- Visible cover on a robot vacuum's deck, round its lid. Datum: body centre, deck surface z 0, y forward; mm.
- A rim 1.9 high frames it: 274.1 wide, nose at y 114.65, then tangent arcs R600.35 (4.2°), R97.35 (75°), R260.35 (10.8°) and straight sides. The deck ends at R163.3, its edge rounded by 2, so that its flat ends at R161.3.
- Lid: 188.9 × 167.1, centred on y -3.5, corners R50.45, sides bowed R389 and R272. Its edge swings up past the panel.
- Hinge pin, 3 thick, at y 89, z -3.5, lies in saddles at x ±42.5 that are open upward.
- A spring leg at x -8.5, y 99 to 103, top at z -0.4, pushes up with 14 to 19 N.
- Deck cups, 5.8 wide and 8 deep, with 2.5 holes in their floors: (±51, 89), (±114, 50), (±114, -62), (±56, -136), (0, 99).
- Free deck hole, 6.6 wide: (0, -115).
- 100,000 a year.

The face is what the buyer sees, so nothing may show on it: no screw, no gate. I mould it in ABS, 2 mm thick, and hang everything underneath. Nine bosses drop into the deck's cups and take 2.2 mm thread-forming screws from below. Their cored holes run 0.2 mm into the plate, which makes the lump under the face smaller but doesn't remove it. A hot-runner valve gate, 2 mm wide, feeds the plate's underside over the deck's spare hole, which leaves room for its scar. Nozzle and ejectors therefore share that half of the mould.

Two small pads end 0.1 mm above the hinge pin and keep it in its open saddles, which saves a clip. A third pad reaches down to the spring's leg and takes its push.

Under a visible 2 mm plate a wall should be no thicker than about 1.2 mm, 0.6 of the plate, or the face sinks over it. So all three pads are 1.2 mm thick; pads as wide as the pin, or twice as wide as the spring's wire, would show. The pin's two lie along it, centred. The spring's lies across the leg, 3 mm long, because the 1.2 mm wire could slip off a pad of its own width.

The bosses' walls are 1.7 mm at the root, which the screws need, so a groove 0.6 mm deep and 1 mm wide runs round each in the plate's underside. The largest ball that fits into the root is then 2.1 mm wide; it would be 2.3 mm without the groove, and is 2.2 mm over a 1.2 mm wall.

A stub for the gate would have to be some 3.6 mm thick, because the whole panel would fill through it, and the face would sink there too. That is why the valve gate feeds the plate directly. The first mouldings must show that it leaves no dull spot on the face.

The opening leaves 1.1 mm round the lid. Its upper edge has a 0.7 mm chamfer, because the lid's edge swings past it. The outer edge has 0.5 mm.

The model, in FreeCAD:

```python
"""Top panel. z = 0 is the floor, 78 below the deck's surface."""

import math
import FreeCAD as App
import Part
from FreeCAD import Vector

DRAFT = 1  # degrees
FINE = 0.6  # draft of ribs, bores and seats
SMALL = dict(pilot=1.75, deep=11.5, clear=2.5, boss=4.8, head=4.2)  # 2.2 thread-forming screw
SIDES = (1, -1)  # right, left
TOP_Z = 80
DECK_Z = 78
PANEL_NOSE = 114.3
PANEL_ARCS = [(600, 4.2), (97, 75), (260, 10.8)]  # radius and angle, from the nose to the straight side
PANEL_R = 162.6  # its rear edge
PANEL_CORNER = 2
LID_Y = -3.5
LID_ARCS = [(390, 7.1), (51, 75), (273, 7.9)]  # a quarter of the seam's middle line
LID_GAP = 1.1
HINGE_Y = 89
HINGE_Z = 74.5
HINGE_PIN_D = 3
SADDLE_X = 42.5
COIL_WIRE = 1.2
COIL_D = 5
COIL_LEG = 14
COIL_X = -8.5
PANEL_SCREWS = [(s * x, y) for s in SIDES for x, y in ((51, 89), (114, 50), (114, -62), (56, -136))] + [(0, 99)]
PANEL_BOSS_Z = 70
PANEL_RIB, PANEL_GROOVE = 1.2, (7, 0.6)  # against sink marks: the pads' thickness, and the diameter and depth of the groove round each boss


def tan(degrees):
    return math.tan(math.radians(degrees))


def polar(r, degrees, at=(0, 0)):
    return at[0] + r * math.cos(math.radians(degrees)), at[1] + r * math.sin(math.radians(degrees))


def both(x, y):
    return [(s * x, y) for s in SIDES]


def flip(p):
    return -p[0], p[1]


def arc_points(nose, arcs, grow):
    """Start, middle and end of each of a row of tangent arcs that leaves (0, nose) toward +x."""
    at, angle, rows = (0, nose), 90, []
    for r, turn in arcs:
        centre = polar(-r, angle, at)
        rows.append([polar(r + grow, angle - turn * k / 2, centre) for k in range(3)])
        angle -= turn
        at = polar(r, angle, centre)
    return rows


def outline(rows, z):
    """A closed wire at level z: three points make an arc, two a line."""
    edges = []
    for row in rows:
        points = [Vector(x, y, z) for x, y in row]
        curve = Part.Arc(*points) if len(points) == 3 else Part.LineSegment(*points)
        edges.append(curve.toShape())
    return Part.Wire(edges)


def panel_outline(grow, z):
    rows = arc_points(PANEL_NOSE, PANEL_ARCS, grow)
    nose = [flip(rows[0][2]), rows[0][0], rows[0][2]]
    # the rounded corner between the straight side and the rear edge
    x = arc_points(PANEL_NOSE, PANEL_ARCS, 0)[-1][2][0] - PANEL_CORNER
    y = -math.sqrt((PANEL_R - PANEL_CORNER) ** 2 - x ** 2)
    angle = math.degrees(math.atan2(y, x))
    corner = [polar(PANEL_CORNER + grow, angle * k / 2, (x, y)) for k in range(3)]
    right = [*rows[1:], [rows[-1][2], corner[0]], corner]
    rear = [corner[2], (0, -PANEL_R - grow), flip(corner[2])]
    left = [[flip(p) for p in reversed(row)] for row in reversed(right)]
    return outline([nose, *right, rear, *left], z)


LID_HALF = -arc_points(0, LID_ARCS, 0)[-1][2][1]


def lid_outline(grow, z):
    rows = arc_points(LID_HALF, LID_ARCS, grow)
    nose = [flip(rows[0][2]), rows[0][0], rows[0][2]]
    corner, tip = rows[2][0], rows[2][2]
    half = [
        nose,
        rows[1],
        [corner, tip, (corner[0], -corner[1])],
        [(x, -y) for x, y in reversed(rows[1])],
    ]
    half += [[(-x, -y) for x, y in row] for row in half]
    return outline([[(x, LID_Y + y) for x, y in row] for row in half], z)


def discs(d, places, z0, z1, draft=DRAFT):
    """Round pads from z0 up to z1, with their diameter at z0 and their sides leaning in by the draft."""
    r, h = d / 2, z1 - z0
    return [Part.makeCone(r, r - h * tan(draft), h, Vector(x, y, z0)) for x, y in places]


def rib(w, h, place, z0, z1):
    """A block about (x, y)."""
    x, y = place
    return Part.makeBox(w, h, z1 - z0, Vector(x - w / 2, y - h / 2, z0))


def pilots(places, mouth, floor, screw):
    """Cored holes for thread-forming screws, with a lead-in; they have their size half-way down."""
    deep = min(floor - mouth, screw["deep"])
    r, lean, end = screw["pilot"] / 2, deep / 2 * tan(FINE), mouth + deep
    profile = [(0, mouth), (r + 0.35, mouth), (r + lean, mouth + 0.4), (r - lean, end), (0, end), (0, mouth)]
    face = Part.Face(Part.makePolygon([Vector(x, 0, z) for x, z in profile]))
    hole = face.revolve(Vector(0, 0, 0), Vector(0, 0, 1), 360)
    return [hole.translated(Vector(x, y, 0)) for x, y in places]


def make_top_panel():
    # a valve gate feeds its underside at (0, -115), over a hole of the deck
    edge = 0.5  # chamfer round the top
    panel = Part.makeLoft([
        panel_outline(0, DECK_Z),
        panel_outline(-(TOP_Z - edge - DECK_Z) * tan(DRAFT), TOP_Z - edge),
        panel_outline(-(TOP_Z - DECK_Z) * tan(DRAFT) - edge, TOP_Z),
    ], True, True)

    edge = 0.7  # the lid's edge swings past it
    opening = Part.makeLoft([
        lid_outline(LID_GAP / 2, DECK_Z),
        lid_outline(LID_GAP / 2, TOP_Z - edge),
        lid_outline(LID_GAP / 2 + edge, TOP_Z),
    ], True, True)
    panel = panel.cut(opening)

    foot = DECK_Z + PANEL_GROOVE[1]
    panel = panel.cut(discs(PANEL_GROOVE[0], PANEL_SCREWS, DECK_Z, foot))  # each boss stands in it and leaves a groove
    pads = discs(SMALL["boss"], PANEL_SCREWS, PANEL_BOSS_Z, foot, -FINE)
    pads += [rib(4, PANEL_RIB, p, HINGE_Z + HINGE_PIN_D / 2 + 0.1, DECK_Z) for p in both(SADDLE_X, HINGE_Y)]  # keep the pin down
    pads.append(rib(3, PANEL_RIB, (COIL_X, HINGE_Y + COIL_LEG - 2), HINGE_Z + (COIL_D + COIL_WIRE) / 2, DECK_Z))  # lies across the spring's leg and seats it
    panel = panel.fuse(pads).removeSplitter()
    return panel.cut(pilots(PANEL_SCREWS, PANEL_BOSS_Z, DECK_Z + 0.2, SMALL))


result = make_top_panel()
Part.show(result)
```
